A motor crank on top of a beam lifts a scraper bar below it, and this part joins the two. Take z = 0 at the underside of the bar's 4 mm ledge, with the bar raised.

The part slides in two bushes of 8 mm bore in the beam; with their 15 mm flanges they reach from z = 24 to 51.4. The crank has a 4 mm pin that lies across the part's axis and ends 4 mm from it. The pin is at z = 82.4 when raised, goes down 24 mm, and wanders up to 2 mm to either side on the way.

The ledge has an 11 mm hole. The bar must be lifted by it, yet be free to stay up when the part runs on down. Downward travel must end at 24 mm. The crank pulls up to 51 N, or 102 at peak. The part may turn in its bushes. Water and grit are about. One per robot, 1,000 a year.

Since it may turn in its bushes, I make every feature round, and the whole part comes off the lathe. 303 stainless turns easily and doesn't rust in the bushes.

The shank is 7.95 mm, a running fit in the bores. Above z = 75.4 it grows to a 15 mm head with a groove 4.15 mm wide for the crank's pin. The groove goes all round, so the pin fits at any angle and can wander sideways. Its core is 6 mm across, which leaves 1 mm to the pin's end; 102 N, nearly 6 mm off the axis, bends and pulls that core to about 31 MPa, which is little for this steel.

The head is also the stop: its lower face is 24 mm above the upper bush and lands on the flange at the end of travel. At the foot is an M5 thread, 10 mm deep, for a screw and washer that lift the ledge from below. The shank passes the 11 mm hole freely when the bar stays up.

CAD program (CadQuery, mm):

```python
"""Lift rod."""

import cadquery as cq

PITCH = {3: 0.5, 4: 0.7, 5: 0.8, 6: 1, 12: 1.75}
EASE = 0.5  # lead-in chamfer of turned pieces
LIFT_HEIGHT = 20
BEAM_Z = 94.7
BEAM_W = 25.4
BEAM_TOP = BEAM_Z + BEAM_W / 2
SCRAPER_TOP = 61
SCRAPER_LEDGE = 4
ROD_Z = SCRAPER_TOP - SCRAPER_LEDGE
ROD_D = 8
ROD_STROKE = 24
ROD_PIN, ROD_NECK = BEAM_TOP + LIFT_HEIGHT + ROD_STROKE / 2 - ROD_Z, BEAM_TOP + 1 + ROD_STROKE - ROD_Z
LIFT_ROD_STEPS, ROD_GROOVE = [(ROD_D - 0.05, 0, ROD_NECK), (15, ROD_NECK, ROD_PIN + 5)], (6, ROD_PIN - 2.075, ROD_PIN + 2.075)


def cylinder(d, z0, z1):
    return cq.Workplane("XY", origin=(0, 0, z0)).circle(d / 2).extrude(z1 - z0)


def ring(bore, d, z0, z1):
    return cq.Workplane("XY", origin=(0, 0, z0)).circle(d / 2).circle(bore / 2).extrude(z1 - z0)


def blind_thread(d, depth):
    """A drilled hole up from the origin, with a thread to this depth."""
    r, core = d / 2, (d - PITCH[d]) / 2
    deep = depth + 6 * (r - core)
    return (
        cq.Workplane("XZ")
        .polyline([(0, 0), (r, 0), (r, depth), (core, depth), (core, deep), (0, deep + 0.6 * core)])
        .close()
        .revolve(360, (0, 0), (0, 1))
    )


ROD_THREAD = blind_thread(5, 10)

shank, head = LIFT_ROD_STEPS
lifter = (
    cylinder(*shank).faces("<Z").edges().chamfer(EASE)
    .union(cylinder(*head).edges("%CIRCLE").chamfer(EASE))
    .cut(ring(ROD_GROOVE[0], 16, *ROD_GROOVE[1:]))  # the crank's pin runs here, however the rod is turned
    .cut(ROD_THREAD)
)

result = lifter
```
